A servo motor's stator is a 72 mm stack of this sheet, shrunk into an aluminium housing bored to 122 mm, round a 72 mm rotor with a 1 mm air gap. It has twelve teeth, the first at 0 degrees, each carrying about 0.9 mWb from an eight-pole rotor at up to 200 Hz. Every tooth takes a coil of 33 turns of 1.12 mm wire, laid by a needle through the slot's mouth over 0.25 mm paper. The shrink fit should be 0.1 mm. At 90 degrees a 2.5 mm dog reaches 2.1 mm inside the housing bore and must find its place there and nowhere else; the stacking fixture has keys at 90, 210 and 330 degrees. About 1.44 million sheets are needed a year.

At 200 Hz solid iron would heat up, so the stack is 144 sheets of 0.5 mm M400-50A, punched in a progressive die. The outside is 122.1 mm for the shrink and the bore 74 mm for the gap.

Teeth 10.6 mm wide run at 0.9 mWb / (10.6 × 72 mm²) = 1.2 T, which leaves room for the coil's own field. The ring behind the slots is 7.2 mm at its thinnest, more than the half tooth width it needs, since each tooth's flux splits two ways.

The slot mouth is 2.9 mm, to let the needle in. With a needle lane and the paper taken off, each coil side has about 62 mm²; 33 turns at 1.2 mm spacing take 48.

All three notches lie behind teeth, away from the thin ring. The one at 90 degrees is 2.6 mm wide and the others 2 mm, so the dog enters only the first.

The model, in build123d:

```python
"""Stator lamination."""

import math
from build123d import *

SHEET = 0.5
STATOR_D = 122.1  # shrunk into the housing wet with retaining compound, which holds it and passes its heat once the warm housing has grown
STATOR_BORE = 74
TEETH = 12
TOOTH_W = 10.6
TOOTH_TIP = 38.8  # from the axis to the back of the pole shoe
TOOTH_ROOT = 52
SLOT_MOUTH = 3
STACK_NOTCHES = {90: 2.6, 210: 2, 330: 2}  # angle and width, each behind a tooth; the set screw's dog goes only into the upper one
NOTCH_FLOOR = 58.9


def slope(angle):
    return math.tan(math.radians(angle))


def outline(points, plane=Plane.XZ):
    """A closed outline through (u, v) or (u, v, corner radius); on the XZ plane it is a half section about z."""
    flat = [p[:2] for p in points]
    clockwise = sum((b[0] - a[0]) * (b[1] + a[1]) for a, b in zip(flat, flat[1:] + flat[:1])) > 0
    with BuildSketch(plane) as sketch:
        Polygon(*(flat[::-1] if clockwise else flat), align=None)
        for u, v, radius in (p for p in points if len(p) == 3):
            fillet(sketch.vertices().sort_by_distance((u, v, 0))[0], radius)
    return sketch.sketch


CUT = Mode.SUBTRACT
SLOT_ANGLE = 180 / TEETH  # from a tooth's middle to a slot's
SHOE_HALF = TOOTH_TIP * slope(SLOT_ANGLE) - SLOT_MOUTH / 2


def slot_middle(x, aside=0):
    """A point on the middle line of the slot beside a tooth, or so far short of it."""
    return (x, x * slope(SLOT_ANGLE) - aside)


def across_slot(flank):
    """A slot's section, with its middle on x, from one half that is given in its tooth's frame."""
    half = [Vector(p).rotate(Axis.Z, -SLOT_ANGLE) for p in flank]
    return outline([(p.X, p.Y) for p in half] + [(p.X, -p.Y) for p in half[::-1] if abs(p.Y) > 0.001], Plane.XY)


def slot_wall(inset):
    return [(TOOTH_TIP + inset, SHOE_HALF), (TOOTH_TIP + inset, TOOTH_W / 2 + inset), (TOOTH_ROOT - inset, TOOTH_W / 2 + inset), slot_middle(TOOTH_ROOT - inset)]


def stator_slot():
    return across_slot([slot_middle(34, SLOT_MOUTH / 2), *slot_wall(0)])


def stator_notches():
    """The stacking fixture's keys lie in them. A pin in the set screw's hole guides the stator into the housing by the upper one, and the screw then takes its place."""
    with BuildSketch() as notches:
        for angle, wide in STACK_NOTCHES.items():
            with PolarLocations(NOTCH_FLOOR, 1, angle):
                RectangleRounded(3, wide, 0.3, align=(Align.MIN, Align.CENTER))
    return notches.sketch


def stator_sheet():
    with BuildSketch() as sheet:
        Circle(STATOR_D / 2)
        Circle(STATOR_BORE / 2, mode=CUT)
        with PolarLocations(0, TEETH, SLOT_ANGLE):
            add(stator_slot(), mode=CUT)
        add(stator_notches(), mode=CUT)
    return sheet.sketch


with BuildPart() as lamination:
    extrude(stator_sheet(), SHEET)

result = lamination.part
```
